A drone's battery is switched on by a small key in its end wall. This part passes a fingertip's push to a switch inside.

Datum: the front face of the switch on its plunger's axis, outward positive, in mm.

- Plunger: 1.5 diameter, tip at 1.9, travel 0.2; the switch's own dome returns it.
- Case wall: inner face at about 2.5 to 2.7, outer face at 3.8.
- Opening in the wall: 4.4 wide, 2.5 high, centred on the axis.
- Circuit board: its top lies 1.6 below the axis.
- The part is laid in before the case is welded shut, and must never fall out or hold the switch down.
- It should be found by touch.
- 100,000 a year.

A key this small needs no fastening if the closed case traps it. I mould it in ABS, in one straight pull.

The outer part is 4 × 2.1 mm, which leaves 0.2 mm all round in the opening. It reaches 4.3 mm from the switch, so it stands about 0.5 mm proud and still shows 0.3 mm when pressed.

Behind the wall a flange of 6 × 2.8 mm is wider than the opening and keeps the key in. It stops about 0.35 mm short of the wall, so the case can't push the key onto the switch. Its lower edge clears the board by 0.2 mm.

A blind hole of 1.6 mm slips over the plunger and centres the key. The hole's floor meets the tip at 1.9 mm. The back face stays 0.7 mm off the switch, more than the 0.2 mm stroke.

The model, in CadQuery:

```python
"""Power button. The brief's datum lies at x = KEY_X, y = KEY_Y, z = PACK_SEAM; outward is +y and up is +z."""

import cadquery as cq

PACK_SEAM = 23.6
KEY_X = 6.5
KEY_Y = 51
KEY_STEM = 1.9
KEY_FLANGE = 2.1


def plane_y(y):
    """A workplane on the button's axis at y, facing outward, with its local x up."""
    return cq.Workplane("ZX", origin=(KEY_X, y, PACK_SEAM))


flange = cq.Sketch().rect(2 * 1.4, 2 * 3).vertices().fillet(0.5)
key = cq.Sketch().rect(2 * 1.05, 2 * 2).vertices().fillet(0.5)

button = plane_y(KEY_Y + 0.7).placeSketch(flange).extrude(KEY_FLANGE - 0.7)
button = button.union(plane_y(KEY_Y + KEY_FLANGE).placeSketch(key).extrude(4.3 - KEY_FLANGE, taper=1))
button = button.cut(plane_y(KEY_Y).circle(1.6 / 2).extrude(KEY_STEM))

result = button
```
